We need the rear half of the round housing that hides the cable loop at a robot's foot. Datum: the robot's turning axis, and the ledge of the base on which the housing stands. A lip of 438.1 mm radius rises 30 mm from that ledge, with M6 threads 16 mm up, at the half's middle and 80° either side. The turning column passes 478 mm above the ledge and must not be touched. Cables roll inside, out to 400 mm radius. A connector box, 300 mm wide and reaching from 35 to 410 mm up, is fixed for good to the outside, centred 45° anticlockwise from the middle, seen from above; its cables come in through the wall. A second half closes the circle and must come off sideways. A band with six M4 screws goes round the top edge, at 5, 45 and 85° either side of the middle.

The shape is half a cylinder, so it is cut flat from 4.76 mm mild steel sheet and rolled to 443 mm outside radius. The inside then clears the base's lip by 0.1 mm. It is 474 mm high, 4 mm short of the turning column.

It spans 179.8° and not 180, which leaves about 1.5 mm at each joint, so the other half can be drawn off sideways.

The window for the cables is 30° wide, or 232 mm along the wall, and runs from 40 to 405 mm up. It is cut after rolling: a sheet already open over 365 of its 474 mm would kink there in the rolls, and stay flat beside the opening. The connector box covers it with 5 mm to spare above and below and more at the sides, so its edges land on solid sheet and can be welded.

Three 6.6 mm holes at the foot match the base's threads. The M4 holes for the band are tapped straight into the wall, 8 mm below the top edge; 4.76 mm gives nearly seven turns.

The part in FreeCAD (millimetres):

```python
"""Rear drum."""

import math
import FreeCAD as App
import Part
from FreeCAD import Vector

CLEARANCE = {3: 3.4, 4: 4.5, 5: 5.5, 6: 6.6, 8: 9, 10: 11, 12: 13.5, 16: 17.5, 20: 22, 24: 26}


def polar(r, degrees, z=0):
    return Vector(r * math.cos(math.radians(degrees)), r * math.sin(math.radians(degrees)), z)


def drilled(at, along, d, depth):
    return Part.makeCylinder(d / 2, depth + 1, at - along, along)


def sector(r0, r1, a0, a1, z=0):
    """A piece of a ring, between two angles."""
    inner, outer = ([polar(r, a, z) for a in (a0, (a0 + a1) / 2, a1)] for r in (r0, r1))
    return Part.Face(Part.Wire([
        Part.makeLine(inner[0], outer[0]),
        Part.Arc(*outer).toShape(),
        Part.makeLine(outer[2], inner[2]),
        Part.Arc(*inner[::-1]).toShape(),
    ]))


SHEET_5 = 4.76
SKIRT_H = 130
DRUM_R, DRUM_TOP, DRUM_SPAN, DRUM_REAR = 443, 604, 179.8, 135  # two halves, which come off sideways
DRUM_SCREW_ANGLES, DRUM_SCREW_Z, RIM_SCREW_ANGLES, RIM_H = (-80, 0, 80), 146, (-85, -45, -5, 5, 45, 85), 16


def rolled(r, height):
    return sector(r - SHEET_5, r, -DRUM_SPAN / 2, DRUM_SPAN / 2).extrude(Vector(0, 0, height))


DRUM_H = DRUM_TOP - SKIRT_H
DRUM_HOLES = ([drilled(polar(DRUM_R, a, DRUM_SCREW_Z - SKIRT_H), polar(-1, a), CLEARANCE[6], 5) for a in DRUM_SCREW_ANGLES]
              + [drilled(polar(DRUM_R, a, DRUM_H - RIM_H / 2), polar(-1, a), 4, 5) for a in RIM_SCREW_ANGLES])
DRUM_WINDOW = (165 - DRUM_REAR, 195 - DRUM_REAR, 40, 405)  # behind the connector box: degrees and heights


def make_front_drum():
    return rolled(DRUM_R, DRUM_H).cut(DRUM_HOLES)


a0, a1, z0, z1 = DRUM_WINDOW
window = sector(DRUM_R - 10, DRUM_R + 5, a0, a1, z0).extrude(Vector(0, 0, z1 - z0))
drum = make_front_drum().cut(window)

result = drum
Part.show(result)
```
